To tighten a large chuck by hand, the operator puts a T-shaped key into a socket in its rim. This part is the stem of the T.

Measured outward from the chuck's rim:
- Socket: 17 mm square and 20 mm deep, starting 1.5 mm below the rim, with a 26 mm round mouth 1 mm deep.
- Cross bar: 560 mm long and 19.8 mm thick, with a middle of 20.04 mm, 36 mm long, that must stay fixed in this part.
- Levers on the machine stand up to 130 mm beyond the rim. The bar must swing over them with at least 50 mm left for knuckles.
- Torque: 200 N m.
- It is pushed in and pulled out many times a day with oily hands, and gets dropped.
- 150 a year.

The square is the weak point. At 16.8 mm, 0.2 mm under the socket, 200 N m twists it to about 205 MPa, so I use 42CrMo4 and harden the square against rounding off. Its corners are trimmed by the 22 mm round it is milled from, and it is 24 mm long, enough to reach the bottom of the socket.

A length of 250 mm, with the bar 20 mm from the top, puts the bar's axis about 208 mm beyond the rim. That leaves nearly 70 mm between bar and levers.

From the tip the shank tapers up to a 30 mm stem, then to a 36 mm head 100 mm long, which leaves 8 mm of steel on each side of the cross hole. I turn it from bar, drill the hole and hone it to 20 mm, so that the press fit holds the bar without a pin.

The part in CadQuery (millimetres):

```python
"""Key shank."""

import cadquery as cq

SQUARE = 17
KEY_L, KEY_HEAD_D, KEY_HEAD_L, KEY_STEM_D, KEY_TIP_D, KEY_TIP_L = 250, 36, 100, 30, 22, 24
KEY_BAR_D = 20
KEY_BAR_Z = -20
KEY_SQUARE = SQUARE - 0.2


def turned(*section):
    """A solid of revolution from its half section, (r, z)."""
    return cq.Workplane("XZ").polyline(section).close().revolve(360, (0, 0, 0), (0, 1, 0))


def key_section():
    """z = 0 is the head's end."""
    head, stem, tip = KEY_HEAD_D / 2, KEY_STEM_D / 2, KEY_TIP_D / 2
    return [(0, -KEY_L), (tip - 1, -KEY_L), (tip, 1 - KEY_L), (tip, KEY_TIP_L + 4 - KEY_L), (stem, 2 * KEY_TIP_L - KEY_L),
            (stem, stem - head - KEY_HEAD_L), (head, -KEY_HEAD_L), (head, -2), (head - 2, 0), (0, 0)]


around_square = (
    cq.Workplane("XY", origin=(0, 0, -KEY_L))
    .circle(KEY_STEM_D / 2)
    .rect(KEY_SQUARE, KEY_SQUARE)
    .extrude(KEY_TIP_L)
)
bar_hole = (
    cq.Workplane("YZ", origin=(0, 0, KEY_BAR_Z))
    .circle(KEY_BAR_D / 2)
    .extrude(KEY_HEAD_D, both=True)
)

result = turned(*key_section()).cut(around_square).cut(bar_hole)
```
